- Lower half of a glove's electronics housing; 2,000 a year.
- Datum: front middle of the cover's top; x toward the little finger, y toward the fingers, z outward.
- Room: x −46 to 36, y 0 to −56; underside z −20.7.
- Cell 34 × 44 × 8 at (−9, −26.2), on 0.1 mm tape whose tab covers the floor out to x 21, from y −35.7 to −28.2; coil 12 × 12 × 6 at (24.5, −42).
- Main board underside z −10.3; 1.5 mm hole (−27.6, −10) and slot 2.1 × 1.5, long in x, (25.4, −15.8); screws (11.2, −43.5), (14.6, −15).
- Key board on the floor, holes (−30.3, −25.5), (−29.5, −39.5); up to 40 N down.
- Cover screws, 1.7 mm, from below: (−29.6, −4.4), (29.9, −10), (−29.6, −33), (29.6, −30).
- Cover's underside at the rim: 3.4 under its top, which falls 24° outside x ±16 (lines that close in by 8° toward the rear) and 11° behind y −41; radius 12 where side and rear slopes meet.
- Cable necks, 5.4 wide: front x −20, −8.8, 8.8, 20.4; thumb side y −21.5.
- Rear: USB socket x 1; light pipes x 14 and 23.5.
- Glove plate: ledges, underside z −21.8, at the front of 6.2 mm wide keyholes at (±17, −35), engaged by sliding forward; 4.5 N up each. Its latch then springs up behind the rear wall: y −49.8, x −8 to 8, up to z −19.9. Glove surface: z −22.7.

Many parts must find their places in one shell, so I mould it in PC-ABS, which is tough enough for screws and snaps. Walls and floor are 1.2 mm, with 1° of draft.

The main board stands on pillars, and two 1.4 mm pegs set its place, one in a 1.5 mm hole and one in a slot that takes up errors in their spacing. Low ribs fence the cell and the coil. The key board lies flat on the floor, so key presses don't bend it.

Notches for cables and USB socket are open at the rim. The wired board can then be lowered in as one, and the mould's core forms them. Only the light pipes' holes in the rear wall need a slide.

Screw heads, 1.4 mm high, sink into 1.6 mm wells and leave the underside flat. Two toes, 6 mm wide and 0.9 mm thick, reach 3 mm forward under the plate's ledges. With 4.5 N at 2 mm they see 9 / 0.81 ≈ 11 MPa. Windows in the floor above them let the core shape them.

The part in CadQuery (millimetres):

```python
"""Tray."""

import math
import cadquery as cq

CREST, CREST_TAPER, FACET = 16, 8, 24  # half width of the flat top at the front, its taper, and the fall of the side facets
TAIL_AT, TAIL, TAIL_BLEND = -41, 11, 12  # where the rear facet begins, its fall, and its blend into the side facets
SKIRT = 3.4
PLAY, SEAT_PLAY = 0.2, 0.1  # at the cell and the key board's pegs, and at the USB socket and the coil
WALL, DRAFT = 1.2, 1
BOTTOM = -20.7
FLOOR = BOTTOM + WALL
TRAY_FRONT, TRAY_STEP, TRAY_SIDE, TRAY_REAR = -0.5, -2.7, -37.9, -49.7
TRAY_PLAN = [(TRAY_SIDE, TRAY_FRONT, 4.5), (TRAY_SIDE, -26.5, 3), (-42.5, -31, 3), (-36, -56.3, 3), (-13.5, TRAY_REAR, 20), (22, TRAY_REAR, 10), (33.2, -51.8, 3),
             (33.8, -6.8, 5), (25, TRAY_STEP, 3), (16, TRAY_STEP, 1), (13.8, TRAY_FRONT, 2.5)]
BOARD_THICK, BOARD_TOP = 0.8, -9.5
BOARD_UNDER = BOARD_TOP - BOARD_THICK
BOARD_PEGS, PEG, PEG_PLAY, PILLAR = [(-27.6, -10), (25.4, -15.8)], 1.5, 0.1, 2.4
BOARD_REST = (-26.8, -27.8)
SCREW_D = 1.7
SCREW_LENGTH = 6
SCREW_HEAD = 3.2
CASE_SCREWS, CASE_SEAT = [(-29.6, -4.4), (29.9, -10), (-29.6, -33), (29.6, -30)], BOTTOM + 1.6
BOARD_SCREWS, BOSS = [(11.2, -43.5), (14.6, -15)], 3.9
CELL_WIDTH = 34
CELL_LENGTH = 44
CELL_AT = (-9, -26.2)
SOURCE = 12
SOURCE_AT = (24.5, -42)
USB_WIDTH = 8.94
USB_AT = (1, TRAY_REAR - 0.1)
LAMP_BAR, LAMP_DOT = ((14, -48.7, -8.5), 4.5, 1.6), ((23.5, -48.9, -12.2), 2.4, 2.4)  # light pipes in the rear wall: inner end, width, height
PORTS = {"index": ((-20, TRAY_FRONT), 0), "middle": ((-8.8, TRAY_FRONT), 0), "ring": ((8.8, TRAY_FRONT), 0), "little": ((20.4, TRAY_STEP), 0),
         "thumb": ((TRAY_SIDE, -21.5), 90)}
PORT_HIGH = 4.3
NECK = 5.4
NECK_UNDER = 1.2
BOOT_PLAY = 0.05
KEY_BOARD_TOP = FLOOR + BOARD_THICK
KEY_PEGS = [(-30.3, -25.5), (-29.5, -39.5)]
FEET, FOOT_WIDTH, FOOT_LEG, FOOT_TOE, LEAD_IN = [(side * 17, -35) for side in (-1, 1)], 6, 1.6, 3, 1
PLATE_TOP = BOTTOM - 0.3
PLATE_THICK = 1.7
LEDGE = 0.8


def tan(angle):
    return math.tan(math.radians(angle))


def rounded(corners):
    """A flat face through (x, y, radius) corners."""
    face = cq.Face.makeFromWires(cq.Wire.makePolygon([cq.Vector(x, y, 0) for x, y, _ in corners], close=True))
    for x, y, radius in corners:
        if radius:
            face = face.fillet2D(radius, cq.selectors.NearestToPointSelector((x, y, 0)).filter(face.Vertices()))
    return face


def facet(side, drop=0.0):
    return cq.Plane(origin=(side * CREST, 0, -drop), normal=(side * tan(FACET), -tan(CREST_TAPER) * tan(FACET), 1))


def roof(drop):
    """All that lies under the cover's top, lowered by drop."""
    solid = cq.Workplane("XY", origin=(-75, -85, -50)).box(150, 115, 50 - drop, centered=False)
    for plane in (facet(-1, drop), facet(1, drop), cq.Plane(origin=(0, TAIL_AT, -drop), normal=(0, -tan(TAIL), 1))):
        solid = solid.cut(cq.Workplane(plane).rect(400, 400).extrude(100))
    tail = solid.faces().filter(lambda face: face.normalAt().z > 0.5).sort(lambda face: face.Center().y)[0]
    return tail.edges("<X or >X").fillet(TAIL_BLEND)


def upright(face, z0, z1, taper=0.0):
    """A prism over a face, from z0 to z1."""
    return cq.Workplane(obj=face.moved(cq.Location((0, 0, z0)))).extrude(z1 - z0, taper=taper)


def post(at, d, z0, z1, draft=DRAFT):
    """A round boss or core pin, d across at z0, that narrows toward z1."""
    return cq.Solid.makeCone(d / 2, d / 2 - (z1 - z0) * tan(draft), z1 - z0, cq.Vector(*at, z0), cq.Vector(0, 0, 1))


def rib(at, width, length, z0, z1, draft=DRAFT):
    """A rib, width by length at z0, that narrows toward z1."""
    less = 2 * (z1 - z0) * tan(draft)
    return (
        cq.Workplane("XY", origin=(*at, z0))
        .rect(width, length)
        .workplane(offset=z1 - z0)
        .rect(width - less, length - less)
        .loft(ruled=True)
    )


def tray_inside():
    return cq.Face.makeFromWires(rounded(TRAY_PLAN).outerWire().offset2D(-WALL, "arc")[0])


def port_place(name):
    """Where a lead leaves the tray's wall, with y pointing out of it."""
    at, turn = PORTS[name]
    return (
        cq.Location(cq.Vector(*at, BOTTOM), cq.Vector(0, 0, 1), turn)
        * cq.Location(cq.Vector(0, 0, 0), cq.Vector(1, 0, 0), -DRAFT)
        * cq.Location(cq.Vector(0, 0, PORT_HIGH))
    )


def wedge(y, top, more=0.0):
    """The notch that takes a boot's neck, between two faces of the wall; it widens upward."""
    low, high = -NECK_UNDER - more, top
    half = [NECK / 2 + more + (z + NECK_UNDER) * tan(DRAFT) for z in (low, high)]
    outline = [(-half[0], low), (half[0], low), (half[1], high), (-half[1], high)]
    return cq.Workplane("XZ", origin=(0, y[0], 0)).polyline(outline).close().extrude(y[0] - y[1])


def usb_notch():
    half, low = USB_WIDTH / 2 + SEAT_PLAY, BOARD_TOP - SEAT_PLAY
    outline = [(USB_AT[0] + side * (half + (z - low) * tan(DRAFT)), z) for side, z in ((-1, low), (1, low), (1, 0), (-1, 0))]
    return cq.Workplane("XZ", origin=(0, TRAY_REAR - 1, 0)).polyline(outline).close().extrude(-(WALL + 1.5))


def notches():
    """Open at the rim, for the boots and the USB socket."""
    neck = wedge((-WALL - 0.5, 0.5), -BOTTOM, BOOT_PLAY).val()
    return [usb_notch(), *[cq.Workplane(obj=neck.moved(port_place(name))) for name in PORTS]]


def tray_room():
    return upright(tray_inside(), FLOOR, 0, -DRAFT)


def toe_plan(x, y, rear=0.0):
    """A toe's outline, with its corners cut back to find the keyhole."""
    left, right = [[(x + way * (FOOT_WIDTH / 2 - less), y + ahead, 0) for less, ahead in ((0, -rear), (0, FOOT_TOE - LEAD_IN), (LEAD_IN, FOOT_TOE))] for way in (-1, 1)]
    return rounded(left + right[::-1])


def toe_windows():
    """Openings in the floor through which the mould reaches the toes and their ramps; the cell's tape closes them."""
    top = PLATE_TOP - LEDGE
    ramp = [(0, FLOOR + 1), (0, top), (FOOT_TOE - LEAD_IN, top), (FOOT_TOE, top - 0.35), (FOOT_TOE, FLOOR + 1)]
    return [cq.Workplane("YZ", origin=(x - FOOT_WIDTH / 2, y, 0)).polyline(ramp).close().extrude(FOOT_WIDTH) for x, y in FEET]


def rear_ports():
    """Openings in the rear wall, for the light pipes."""
    return [
        cq.Workplane("XZ", origin=(x, TRAY_REAR + WALL + 0.5, z))
        .rect(width + 0.1, high + 0.1)
        .extrude(40)
        .edges("|Y")
        .fillet(high / 2)
        for (x, _, z), width, high in (LAMP_BAR, LAMP_DOT)
    ]


def screw_wells():
    return [post(at, SCREW_HEAD + 0.7, BOTTOM, CASE_SEAT) for at in CASE_SCREWS]


tray = upright(rounded(TRAY_PLAN), BOTTOM, 0, -DRAFT).cut(tray_room())
for at in CASE_SCREWS:
    tray = tray.union(post(at, SCREW_HEAD + 2.6, FLOOR - 0.3, CASE_SEAT + WALL))
tray = tray.intersect(roof(SKIRT))
for well in screw_wells():
    tray = tray.cut(well)
tray = tray.cut(cq.Workplane("XY", origin=(0, 0, CASE_SEAT)).pushPoints(CASE_SCREWS).circle(SCREW_D / 2 + 0.15).extrude(1.5, both=True))

for at in BOARD_SCREWS:
    tray = tray.union(post(at, BOSS, FLOOR, BOARD_UNDER))
tray = tray.cut(cq.Workplane("XY", origin=(0, 0, BOARD_TOP)).pushPoints(BOARD_SCREWS).circle(0.4 * SCREW_D).extrude(-(SCREW_LENGTH + 1.5)))

for at in BOARD_PEGS:  # each peg ends in a lead-in
    tray = (
        tray.union(post(at, PILLAR + 0.2, FLOOR, BOARD_UNDER, 0.6))
        .union(post(at, PEG - PEG_PLAY, BOARD_UNDER, BOARD_TOP))
        .union(post(at, PEG - PEG_PLAY - 0.03, BOARD_TOP, BOARD_TOP + 0.4, 30))
    )
tray = tray.union(rib(BOARD_REST, 1.1, 2.4, FLOOR, BOARD_UNDER, 0.6))

right, front = CELL_AT[0] + CELL_WIDTH / 2 + PLAY + 0.5, CELL_AT[1] + CELL_LENGTH / 2 + PLAY + 0.5
for y in (-8, -22, -38.5):  # the cell's bay
    tray = tray.union(rib((right, y), 1, 5, FLOOR, FLOOR + 4))
tray = tray.union(rib((0, front), 6, 1, FLOOR, FLOOR + 4))

reach = SOURCE / 2 + SEAT_PLAY + 0.5  # the transmitter's cradle
tray = tray.union(rib((SOURCE_AT[0] - reach, SOURCE_AT[1]), 1, 7, FLOOR, FLOOR + 3))
tray = tray.union(rib((SOURCE_AT[0], SOURCE_AT[1] + reach), 4, 1, FLOOR, FLOOR + 3))

for at in KEY_PEGS:
    tray = tray.union(post(at, PEG - PLAY, FLOOR, KEY_BOARD_TOP + 0.3))
for x, y in FEET:
    tray = tray.union(upright(toe_plan(x, y, FOOT_LEG), PLATE_TOP - PLATE_THICK, BOTTOM))
for opening in [*toe_windows(), *notches(), *rear_ports()]:
    tray = tray.cut(opening)

result = tray
```
